Batteries, plugs and a satellite receiver on top of a spraying drone need a cover that comes off by hand at every battery change. Measured from the middle of the 354 mm square deck, x to the tail, four M3 pillars at (±61, ±98) end 10 mm above it. Battery leads reach 57 mm above the deck between x = −84 and −128. The receiver stands at x = 138 on a bridge 110 mm wide and reaches 106 mm; it must see the sky through the cover. Latch tails come in to 182 mm from the centre on each diagonal. Warm air has to get out, while sun, rotor wash and pesticide act from outside. At 300 a year, tooling has to pay for itself within the first year.

The receiver rules out metal, and 300 a year is too few for an injection mould of this size. I thermoform the cover in ABS, 1.6 mm thick as formed, and paint it.

A low plinth, 352 x 224 mm, rests on the four pillars and takes thumb screws through 4 mm holes. Its corners are cut at 45 degrees, 174 mm from the centre, which leaves 8 mm to the latch tails. The crown on it follows the contents: it is lower over the battery leads and rises to 118 mm at the tail, about 10 mm clear of the receiver.

All sides lean by 5 degrees so that the sheet leaves its mould, and the crown's upper edges are rounded at 13 mm to keep the sheet from thinning there. Four slots, 5 mm high, are routed across the tail to let warm air out.

The model, in FreeCAD:

```python
"""Canopy."""

import math
import FreeCAD as App
import Part
from FreeCAD import Vector

SIDES = (-1, 1)


def cos(degrees):
    return math.cos(math.radians(degrees))


def tan(degrees):
    return math.tan(math.radians(degrees))


def corners(x, y):
    return [(a * x, b * y) for a in SIDES for b in SIDES]


CANOPY_POSTS = corners(61, 98)
CANOPY_T = 1.6
CANOPY_DRAFT = 5
CANOPY_STANDOFF, CANOPY_GAP = 10, 0.4
PLINTH_H, PLINTH_EDGE, CROWN_ROOT, CROWN_EDGE = CANOPY_STANDOFF + CANOPY_T, 4, 2, 13
PLINTH = [(176, 70, 14), (134, 112, 14), (-134, 112, 14), (-176, 70, 14)]
CROWN = [(168, 50, 28), (112, 86, 60), (-30, 86, 250), (-112, 70, 90), (-169, 42, 28)]
RIDGE = [(-190, 31), (-112, 83, 60), (-60, 93, 120), (62, 93, 25), (92, 116, 25), (190, 119)]
VENT_Z, VENT_H, VENT_DEPTH = (31, 45, 59, 73), 5, 6


def outline(points, inset):
    """A polygon whose corners (x, y, radius) are rounded, with its sides then set in."""
    turn = sum(a[0] * b[1] - a[1] * b[0] for a, b in zip(points, points[1:] + points[:1]))
    if turn < 0:
        points = points[::-1]
    flat = [Vector(p[0], p[1], 0) for p in points]
    bends = []
    for i, p in enumerate(points):
        u = (flat[i] - flat[i - 1]).normalize()
        v = (flat[(i + 1) % len(flat)] - flat[i]).normalize()
        bend = math.degrees(math.atan2(u.cross(v).z, u.dot(v)))
        corner = flat[i] + Vector(-u.y, u.x, 0) * inset - u * (inset * tan(bend / 2))
        radius = p[2] - math.copysign(1, bend) * inset if len(p) > 2 else 0
        length = radius * abs(tan(bend / 2))
        middle = corner + (v - u).normalize() * (radius / cos(bend / 2) - radius)
        bends.append((corner - u * length, middle, corner + v * length))
    edges = []
    for i, (start, middle, end) in enumerate(bends):
        if len(points[i]) > 2:
            edges.append(Part.Arc(start, middle, end).toShape())
        edges.append(Part.LineSegment(end, bends[(i + 1) % len(bends)][0]).toShape())
    return Part.Wire(edges)


def both_sides(half):
    """Half an outline, closed by its mirror image in y."""
    return half + [(p[0], -p[1], *p[2:]) for p in reversed(half)]


def drafted(half, z, inset, height):
    """A block on an outline given at height z, from just under the deck up, leaning in all round."""
    levels = []
    for level in (-CANOPY_T - 4, height):
        section = outline(both_sides(half), inset / cos(CANOPY_DRAFT) + (level - z) * tan(CANOPY_DRAFT))
        levels.append(section.translated(Vector(0, 0, level)))
    return Part.makeLoft(levels, True, True)


def top_edges(solid, above):
    """The edges between the leaning sides and the roof."""
    sides, roof = [], []
    for f in solid.Faces:
        group = roof if min(v.Z for v in f.Vertexes) > above else sides
        group.extend(f.Edges)
    return [e for e in sides if any(e.isSame(r) for r in roof)]


def canopy_body(inset):
    """The canopy as a solid, set in from its outside; it runs a little below the deck."""
    ridge = Part.Face(outline([*RIDGE, (RIDGE[-1][0], -20), (RIDGE[0][0], -20)], inset))
    ridge = ridge.rotated(Vector(0, 0, 0), Vector(1, 0, 0), 90).translated(Vector(0, -120, 0))
    crown = drafted(CROWN, PLINTH_H, inset, 125).common(ridge.extrude(Vector(0, 240, 0)))
    crown = crown.makeFillet(CROWN_EDGE - inset, top_edges(crown, 2 * PLINTH_H))

    top = PLINTH_H - inset
    body = drafted(PLINTH, 0, inset, top)
    body = body.makeFillet(PLINTH_EDGE - inset, [e for e in body.Edges if e.CenterOfMass.z > top - 0.001])
    body = body.fuse(crown)
    shelf = [f for f in body.Faces if all(abs(v.Z - top) < 0.001 for v in f.Vertexes)][0]
    root = [e for w in shelf.Wires if not w.isSame(shelf.OuterWire) for e in w.Edges]
    return body.makeFillet(CROWN_ROOT + inset, root)


def vent_floor(z):
    return CROWN[0][0] - (z - PLINTH_H) * tan(CANOPY_DRAFT) - VENT_DEPTH


canopy = canopy_body(0).common(Part.makeBox(400, 300, 200, Vector(-200, -150, CANOPY_GAP)))
canopy = canopy.cut(canopy_body(CANOPY_T))
for z in VENT_Z:
    canopy = canopy.cut(Part.makeBox(20, 160, VENT_H, Vector(vent_floor(z), -80, z)))
for x, y in CANOPY_POSTS:
    canopy = canopy.cut(Part.makeCylinder(2, 2 * PLINTH_H, Vector(x, y, 0)))

result = canopy
Part.show(result)
```
